Please design the holder that hangs a battery under the deck of a robot's wheel unit. The pack measures 132 x 69 x 28 mm, weighs 400 g and lies flat, its long side across the robot. A foam pad, squeezed to 2 mm, sits between pack and deck.

Datum: the deck's underside, at the middle of the pack. The deck is 4 mm thick, with M4 threads through it 25 mm to each side and 42 mm to front and back. The leads leave the middle of the pack's front face. Axle clamps begin 49 mm ahead of the middle, the tyres leave 158 mm between them, and the floor is 102 mm below.

The robot runs on smooth floors and ramps. The pack should come out from below with one hand tool. We make four of these a year.

A 400 g pack on smooth floors is a light load, and four pieces a year justify no tool, so this is a PETG print. It is an open box, printed on its floor, with supports under the ears.

The pocket is 0.3 mm larger than the pack all round. Walls and floor are 2 mm, which makes the box 136.6 mm wide between tyres 158 mm apart. Its height is 28 + 2 + 2 = 32 mm, so the foam is squeezed just as the rim meets the deck, and the pack cannot rattle. That leaves 70 mm to the floor.

Four ears, 10 mm wide, stand at front and back around the screw holes and end 2 mm short of the axle clamps. They are 21 mm tall, so an M4 x 25 screw fills the deck's 4 mm of thread and goes no farther. A 20 mm notch in the front wall lets the leads out; it stops 6 mm above the bottom, so the wall still holds the pack.

The part in build123d (millimetres):

```python
"""Battery cradle. Holds the pack against a foam pad under the deck.
z = 0 is the cradle's bottom, so the deck's underside lies at z = 32; the front is toward -y."""

from build123d import *

CLEAR = {3: 3.4, 4: 4.5, 5: 5.5}
PLAY = 0.3  # round what sits in a printed pocket
BATTERY = (132, 69, 28)
PAD_T = 2
CRADLE_WALL = 2
CRADLE_PITCH = (50, 84)


def grid(pitch, x=0, y=0):
    return [(x + i * pitch[0] / 2, y + j * pitch[1] / 2) for i in (-1, 1) for j in (-1, 1)]


def about(width, middle=0):
    return middle - width / 2, middle + width / 2


SIDES = (-1, 1)
CUT = Mode.SUBTRACT


def slab(xs, ys, zs, r=0, mode=Mode.ADD, on=Plane.XY):
    """A rectangle with corner radius r, extruded between two heights."""
    with BuildSketch(on.offset(min(zs))) as sketch:
        with Locations((sum(xs) / 2, sum(ys) / 2)):
            size = abs(xs[1] - xs[0]), abs(ys[1] - ys[0])
            RectangleRounded(*size, r) if r else Rectangle(*size)
    extrude(sketch.sketch, abs(zs[1] - zs[0]), dir=on.z_dir, mode=mode)


def bosses(d, zs, at=((0, 0),), mode=Mode.ADD, on=Plane.XY):
    with BuildSketch(on.offset(min(zs))) as sketch:
        with Locations(*at):
            Circle(d / 2)
    extrude(sketch.sketch, abs(zs[1] - zs[0]), dir=on.z_dir, mode=mode)


def holes(d, zs, at=((0, 0),), on=Plane.XY):
    bosses(d, zs, at, CUT, on)


CRADLE_H, CRADLE_EAR_H = BATTERY[2] + PAD_T + CRADLE_WALL, 21

room = BATTERY[0] + 2 * PLAY, BATTERY[1] + 2 * PLAY
with BuildPart() as cradle:
    slab(about(room[0] + 2 * CRADLE_WALL), about(room[1] + 2 * CRADLE_WALL), (0, CRADLE_H), 3)
    for s in SIDES:
        slab(about(10, s * CRADLE_PITCH[0] / 2), about(CRADLE_PITCH[1] + 10), (CRADLE_H - CRADLE_EAR_H, CRADLE_H), 4)
    slab(about(room[0]), about(room[1]), (CRADLE_WALL, CRADLE_H), 1, CUT)
    slab(about(20), (-room[1], 0), (6, CRADLE_H), mode=CUT)
    holes(CLEAR[4], (0, CRADLE_H), grid(CRADLE_PITCH))

result = cradle.part
```
